An air cylinder's barrel needs a front closure that also guides and seals its 10 mm chromed rod. Taking the barrel's front face as datum, the closure sits in a 27 mm bore against a shoulder 6.45 mm behind, and a circlip's rear face holds it at 2.6 mm behind. The circlip's lugs leave 20 mm free in the middle, as does the customer's bracket ahead of the face. The rod seal is a bought type with wiper, 10 × 14 × 2.8 mm. Side load on the rod puts 38 N on the guide, the piston's 15.4 mm bumper strikes the inner face with up to 1.3 kN, and the air is tested at 1.05 MPa. It is greased once and never oiled. We need 30,000 a year.

The closure has to seal twice and guide once in very little length, so the rod seal moves forward into a boss. The boss is 17 mm across and stands 2 mm ahead of the datum, which clears the circlip's lugs by 1.5 mm a side. Its wall round the 14 mm seal groove is 1.5 mm.

Behind the seal, in the grease, 4.3 mm of plain bore guides the rod: 38 / (10 × 4.3) = 0.9 MPa, low enough for hard anodised 6061 without a bush. The lip ahead of the wiper is bored 10.6 mm so that it never touches the rod.

The flange is 26.92 × 3.75 mm, which leaves the circlip 0.1 mm of play to seat. Its groove, 24.6 mm at the root, squeezes a 1.5 mm O-ring by 20%. Turning guide, outside and grooves in one chucking keeps them concentric.

The part in FreeCAD (millimetres):

```python
"""Front cover. Carries the rod's guide and seal; z = 0 is level with the body's front face."""

import FreeCAD as App
import Part
from FreeCAD import Vector

DEBURR = 0.2
SEAT_D = 27
CLIP_LAND = 1.4
CLIP_T = 1.2
FLANGE_T, END_PLAY = 3.75, 0.1  # the play lets the circlip seat; air then holds the cover against it
CLIP_Z = -CLIP_LAND - CLIP_T
FLANGE_Z = CLIP_Z - END_PLAY
SHOULDER_Z = FLANGE_Z - FLANGE_T
BOSS_D, BOSS_H, BOSS_EDGE, BOSS_BORE = 17, 2, 0.4, 10.6
GUIDE_D = 10.03  # 10.005 to 10.03 once anodised
COVER_PLAY, LAND = 0.08, 0.8
FRONT_ROOT_D = 24.6
FRONT_GROOVE_W = 1.85
GLAND_D, GLAND_W = 14, 3.15  # groove of the rod seal
FRONT_D = SEAT_D - COVER_PLAY
FRONT_RING_Z = SHOULDER_Z + LAND + FRONT_GROOVE_W / 2
GLAND_Z = BOSS_H - LAND

flange = Part.makeCylinder(FRONT_D / 2, FLANGE_T, Vector(0, 0, SHOULDER_Z))
flange = flange.makeChamfer(DEBURR, [e for e in flange.Edges if isinstance(e.Curve, Part.Circle)])

boss = Part.makeCylinder(BOSS_D / 2, BOSS_H - FLANGE_Z, Vector(0, 0, FLANGE_Z))
boss = boss.makeChamfer(BOSS_EDGE, [e for e in boss.Edges if e.BoundBox.ZMin > BOSS_H - 0.01])

cover = flange.fuse(boss).removeSplitter()

# Guide bore, countersunk at the shoulder
cover = cover.cut(Part.makeCylinder(GUIDE_D / 2, BOSS_H - SHOULDER_Z, Vector(0, 0, SHOULDER_Z)))
cover = cover.cut(Part.makeCone(GUIDE_D / 2 + DEBURR, GUIDE_D / 2, DEBURR, Vector(0, 0, SHOULDER_Z)))

# Boss bore and the rod seal's groove below it
cover = cover.cut(Part.makeCylinder(BOSS_BORE / 2, LAND, Vector(0, 0, GLAND_Z)))
cover = cover.cut(Part.makeCylinder(GLAND_D / 2, GLAND_W, Vector(0, 0, GLAND_Z - GLAND_W)))

# Groove around the flange
groove_base = Vector(0, 0, FRONT_RING_Z - FRONT_GROOVE_W / 2)
groove = Part.makeCylinder(SEAT_D / 2, FRONT_GROOVE_W, groove_base)
groove = groove.cut(Part.makeCylinder(FRONT_ROOT_D / 2, FRONT_GROOVE_W, groove_base))
cover = cover.cut(groove)

result = cover.removeSplitter()
Part.show(result)
```
